- Upper longitudinal member of a cabinet frame that carries a robot arm; one on each side, 400 a year.
- Datum: the rear post's centre. The front post's centre is 297 mm ahead. Both posts are 25 mm square, of mild steel, and end under this part.
- Two cross members, 25 mm wide, lie on top at 28.5 and 178.5 mm and carry the arm's deck.
- Each crossing presses up or down with as much as 700 N.
- A 3 mm steel plate that carries the console lies on the inner face, from the rear end to 4 mm ahead of the datum.
- On the left side, an electrical tray stands on the frame's floor plate and is held against the outer face by two M4 screws at 48.5 and 193.5 mm, at mid height. They are driven from outside, and nobody can reach behind them.
- Indoors; coated together with the frame.

The posts and cross members are 25 mm wide, so a 25 mm square tube with 2 mm walls meets them flush and welds along plain edges. It is S235, sawn to 322 mm, which covers both posts to their outer faces.

The worst bending is under the front crossing, when both crossings press the same way: 700 × (28.5 + 178.5) × 118.5 / 297 = 58 N·m. The section modulus is about 1,230 mm³, so the stress is 47 MPa, far below the steel's 235.

An M4 thread would have fewer than three turns in a 2 mm wall. The tray's screws therefore get blind rivet nuts, and the tube has two 6 mm holes for them, drilled in a jig through one wall only. They sit at mid height, where bending stress is lowest. Both rails are drilled alike, so there is one part to stock; on the right the holes stay empty.

The part in FreeCAD (millimetres):

```python
"""Side rail. z = 0 is its rear end, 12.5 behind the rear post's centre; z runs forward, x down, and +y to the left."""

import FreeCAD as App
import Part
from FreeCAD import Vector

TUBE, TUBE_T = 25, 2
POST_XS = (-133.5, 163.5)
TRAY_SCREW_XS = (-85, 60)
RIVET_NUT_HOLE = 6

YM = Vector(0, -1, 0)
RAIL_X = POST_XS[0] - TUBE / 2
RAIL_L = POST_XS[1] - POST_XS[0] + TUBE


def rounded_bar(side, radius, length):
    """A square bar along z, centred on the z axis, with its long edges rounded."""
    bar = Part.makeBox(side, side, length, Vector(-side / 2, -side / 2, 0))
    long_edges = [e for e in bar.Edges if abs(e.CenterOfMass.z - length / 2) < 1e-6]
    return bar.makeFillet(radius, long_edges)


def rail_holes():
    return [
        Part.makeCylinder(RIVET_NUT_HOLE / 2, TUBE_T + 1, Vector(0, TUBE / 2 + 0.5, x - RAIL_X), YM)
        for x in TRAY_SCREW_XS
    ]


side = TUBE
wall = TUBE_T
length = RAIL_L
holes = rail_holes()

piece = rounded_bar(side, wall + 1, length)
piece = piece.cut(rounded_bar(side - 2 * wall, 1, length))
for hole in holes:
    piece = piece.cut(hole)

result = piece
Part.show(result)
```
